If the controls fail, this part ends the swing of a robot's turret. It hangs under the turret and runs against a pin that stands in the base.

Datum: the turret's flat underside and its axis. At 166 mm radius there is a 12 mm dowel, with an M8 thread 21 mm to each side of it, along the tangent. The pin stands at 168 mm radius. Its polyurethane cap is 36 mm across and reaches from 15 to 39 mm below the underside. The pin must pass under the fastening and meet the dog 171° to either side of the middle position, in which dog and pin are opposite each other.

In a run-in the pin bends at 29 kN, acting 27 mm below the underside. The dog must survive that and stay in use. A 6 mm gauge key from the base must also find the middle position on it. Yearly need: 400.

At 171° the pin's centre is 168 × sin 9° = 26 mm from the dog's middle plane. Less the cap's 18 mm radius, that leaves 8 mm, so the tooth is 16 mm wide.

The foot is 14 mm thick and clears the cap by 1 mm; the M8 heads are sunk 8.5 mm into it. The tooth goes down another 22 mm, across nearly the whole cap. It is 24 mm deep, so 29 kN at 13 mm from its root gives 29,000 × 13 / (24 × 16² / 6) = 370 MPa. Mild steel would yield, so the dog is milled from hardened and tempered 42CrMo4 flat bar.

The dowel takes the shear. The foot is 64 mm wide, so the far screw has a 53 mm lever against tipping: 29 kN × 27 / 53 = 15 kN, within an M8 of class 12.9. A slot 6 mm wide and 3 mm deep across the tip takes the gauge key.

CAD program (CadQuery, mm):

```python
"""Stop dog, drawn upside down: Z points down from the turret's underside.

The origin is the dowel's middle on that face, 166 mm from the turret's axis; X runs along the tangent.
"""

import cadquery as cq

CLEAR = {3: 3.4, 4: 4.5, 5: 5.5, 6: 6.6, 8: 9, 10: 11, 12: 13.5, 16: 18}
SINK = {3: 6.5, 4: 8, 5: 9.5, 6: 11, 8: 15, 10: 18, 12: 20}
DOWEL_LONG, GAUGE = {4: 10, 6: 12, 8: 20, 12: 24}, 6  # each axis is set to zero by a gauge pin or key of this size

DOG = (24, 64, 14)
DOG_TOOTH = (16, 22)
DOG_SCREWS = 42

deep, wide, thick = DOG
top = thick + DOG_TOOTH[1]

dog = (
    cq.Workplane("XY")
    .box(wide, deep, thick, centered=(True, True, False))
    .union(cq.Workplane("XY").box(DOG_TOOTH[0], deep, top, centered=(True, True, False)))
)

# Screw holes
dog = (
    dog.copyWorkplane(cq.Workplane("XY", origin=(0, 0, thick)))
    .pushPoints([(side * DOG_SCREWS / 2, 0) for side in (1, -1)])
    .cboreHole(CLEAR[8], SINK[8], 8.5)
)

# Dowel
dog = dog.cut(cq.Workplane("XY").circle(12 / 2).extrude(DOWEL_LONG[12] / 2 + 1))

# J1 zero: for the gauge key; it runs along Y
dog = dog.cut(cq.Workplane("XY", origin=(0, 0, top)).rect(GAUGE, deep + 2).extrude(-3))

result = dog
```
